- Turns the stirrer in a hopper of ice cream mix. It rises inside a dry stand pipe, so the hopper's floor needs no shaft seal.
- Datum: underside of the hopper's floor, where the gearmotor is fixed.
- Motor shaft: 4 mm in diameter with a 0.5 mm flat, reaching 20 mm up; its boss is 2.5 mm high.
- A plastic bush with a 9.9 mm bore steadies the top. The bush ends at 164 mm.
- Stirrer: a bent 4.76 mm rod whose arm crosses above the bush and then drops into the mix. It comes off for cleaning.
- 30 rpm, 0.8 N m at most.
- Mix splashes the upper end, which is sanitised daily.
- One a kiosk, so 60 in a year.

Standard 9.525 mm round bar in stainless 304 runs in the bush with 0.4 mm of play, so it needs no turning. It is sawn to 176 mm, drilled, tapped and passivated.

The lower end starts at 4 mm, clear of the motor's boss. A 4.1 mm bore, 19 mm deep, takes the motor shaft with 3 mm left above it. An M3 set screw bears on the flat at 12 mm; the wall there is 2.7 mm, about five threads.

At 171 mm a 5 mm cross hole takes the stirrer's rod. Its underside then passes more than 4 mm over the bush. An M4 thread runs down from the top end into this hole, and a set screw in it clamps the rod. The attendant reaches that screw from above with a hexagon key, and the shaft itself stays in place.

The model, in CadQuery:

```python
"""Agitator shaft."""

import cadquery as cq

GEARMOTOR_SHAFT = (4, 20)
AGITATOR_SHAFT = (9.525, 4, 180)
AGITATOR_ARM_Z = AGITATOR_SHAFT[2] - 9
AGITATOR_SET_SCREW_Z = 12

d, low, top = AGITATOR_SHAFT
set_screw = cq.Workplane("YZ", origin=(0, 0, AGITATOR_SET_SCREW_Z)).circle(3 / 2).extrude(d)
cross = cq.Workplane("YZ", origin=(0, 0, AGITATOR_ARM_Z)).circle(5 / 2).extrude(d, both=True)

shaft = (
    cq.Workplane("XY", origin=(0, 0, low))
    .circle(d / 2)
    .extrude(top - low)
    .faces("<Z")
    .workplane()
    .hole(GEARMOTOR_SHAFT[0] + 0.1, 19)
    .faces(">Z")
    .workplane()
    .hole(4, top - AGITATOR_ARM_Z)
    .cut(set_screw)
    .cut(cross)
)

result = shaft
```
